At the front of each opera-glass barrel a ring must hold the objective and clamp a bridge plate against the barrel; 4000 are needed a year, and users will stand the glasses on these rings. Behind the plate's front face, the datum, lie the plate's 31.1 mm hole, 1.5 mm long, then the barrel with a 31.1 mm pilot 1 mm deep and an M31 × 0.5 thread to 5.8 mm, and behind that a plain 31 mm bore to 9 mm, where the barrel begins to narrow. The lens is 28 mm across and 8 mm thick, with a convex front of 38.5 mm radius whose crown stands 1 mm ahead of the datum; it needs 27 mm clear and is held from behind by an M29 × 0.5 ring that bears on it at 6.4 mm, and the pouch allows 45 mm of outside diameter.

Lens and barrel must share an axis, so the lens seat, the register and both threads are turned in one chucking, from C360 brass tube.

The seat is 28.05 mm wide, and the glass rests on the edge of a 27 mm ledge 1.4 mm behind the datum. Outside, a 31.07 mm register passes through the plate and 0.7 mm into the barrel, centring both. A relief behind it lets the threading tool run out, and 2.6 mm of thread engages, about five turns. Between the root of the M31 thread and the M29 thread 0.7 mm of wall remains.

The lip reaches 3.4 mm ahead of the datum, which keeps the crown of the glass 2.4 mm off a table. From it a blackened cone narrows to the aperture. The 37.5 mm rim clamps the plate. Its bead carries 240 slanted nicks, 0.15 mm deep, which give fingers some grip when the ring is screwed home.

The model, in CadQuery:

```python
"""Bezel."""

import math
import cadquery as cq

RIM_D = 37.5
FRONT_T = 2
RECESS = 0.5
PASS, SNUG = 0.1, 0.03  # a register's bore over the thread that passes through it; the register's play
PILOT = 0.7  # how far a register reaches through its bridge into the tube behind
CHAMFER = 0.3
LENS_PLAY, LENS_PROUD = 0.05, 1.2  # a lens in its seat, and how far its rim stands out of it
FINE = 0.5  # pitch of all the tube threads
RELIEF, RELIEF_DEEP = 1, 0.4  # behind a thread
APERTURE = 27
LEDGE, LEDGE_LAND = 1.4, 0.4
LIP_D, LIP_R, LIP_H = 33, 0.6, 3.4
STEP_D, STEP_H, COVE_R = 34.2, 2.1, 1.6
RIM_T, RIM_R = 0.8, 0.6  # the rim's land and bead
MILLS, MILL_DEEP = 240, 0.15
MILL_AT, MILL_SLANT, MILL_POINT = 35, 30, 60  # degrees: their place on the bead, their slant, the graver's point
BEZEL_L, BEZEL_THREAD = 8.4, 31
LENS_D, CROWN_T, FLINT_T = 28, 6.3, 1.7  # centred and edged to h8
LENS_RADII = 38.5, -36, -156  # f = 75, and 70 from the flint to the focus; paired to 0.3
RETAINER_THREAD = 29
RETAINER_BORE = 27


def sag(radius, d):
    """How far a round face falls away at the diameter d."""
    return radius - math.copysign(math.sqrt(radius**2 - d**2 / 4), radius)


BARREL_AT = FRONT_T - RECESS
LENS_AT = LEDGE - sag(LENS_RADII[0], APERTURE)
RETAINER_AT = LENS_AT + CROWN_T + FLINT_T + sag(LENS_RADII[2], RETAINER_BORE)
BEZEL_REGISTER = BARREL_AT + PILOT


def spigot(thread, register, length, way):
    """From a flange at z = 0: the register that centres bridge and tube, the relief and the thread, as (r, z)."""
    fit, root, top = (thread + PASS - SNUG) / 2, thread / 2 - RELIEF_DEEP, thread / 2
    points = [(fit, 0), (fit, register), (root, register), (root, register + RELIEF), (top, register + RELIEF), (top, length - RELIEF_DEEP), (root, length)]
    return [(r, way * z) for r, z in points]


def milling_stroke():
    """The ends of one slanted nick across the bezel's bead, taken at the nick's root."""
    at = math.radians(MILL_AT)
    outward = cq.Vector(math.cos(at), 0, -math.sin(at))
    middle = cq.Vector(RIM_D / 2 - RIM_R, 0, -RIM_T) + outward * (RIM_R - MILL_DEEP)
    way = cq.Vector(math.sin(at), -math.tan(math.radians(MILL_SLANT)), math.cos(at))
    return middle - way * RIM_R, middle + way * RIM_R


rim, lip, seat = RIM_D / 2, LIP_D / 2, (LENS_D + LENS_PLAY) / 2
thread_from = RETAINER_AT - LENS_PROUD
bezel = (
    cq.Workplane("XZ")
    .polyline([
        (APERTURE / 2, LEDGE - LEDGE_LAND), (APERTURE / 2, LEDGE), (seat, LEDGE), (seat, thread_from - CHAMFER),
        ((RETAINER_THREAD - FINE) / 2, thread_from), (RETAINER_THREAD / 2, thread_from), (RETAINER_THREAD / 2, BEZEL_L),
        *spigot(BEZEL_THREAD, BEZEL_REGISTER, BEZEL_L, 1)[::-1], (rim, 0), (rim, -RIM_T),
    ])
    .radiusArc((rim - RIM_R, -RIM_T - RIM_R), RIM_R)  # bead
    .radiusArc((STEP_D / 2, -STEP_H), -COVE_R)  # cove
    .lineTo(lip, -STEP_H)
    .lineTo(lip, LIP_R - LIP_H)
    .threePointArc((lip - LIP_R, -LIP_H), (lip - 2 * LIP_R, LIP_R - LIP_H))  # roll
    .close()
    .revolve(360, (0, 0, 0), (0, 1, 0))
)

start, end = milling_stroke()
way = (end - start).normalized()
spread = math.tan(math.asin(math.sin(math.radians(MILL_POINT / 2)) / math.hypot(way.x, way.y)))
high = MILL_DEEP + 0.05
nick = (
    cq.Workplane(cq.Plane(origin=start, xDir=way.cross(cq.Vector(0, 0, -1)), normal=way))
    .polyline([(0, 0), (-high * spread, -high), (high * spread, -high)])
    .close()
    .extrude((end - start).Length)
    .val()
)
nicks = cq.Workplane("XY").polarArray(0, 0, 360, MILLS).eachpoint(lambda loc: nick.moved(loc), True)

result = bezel.cut(nicks)
```
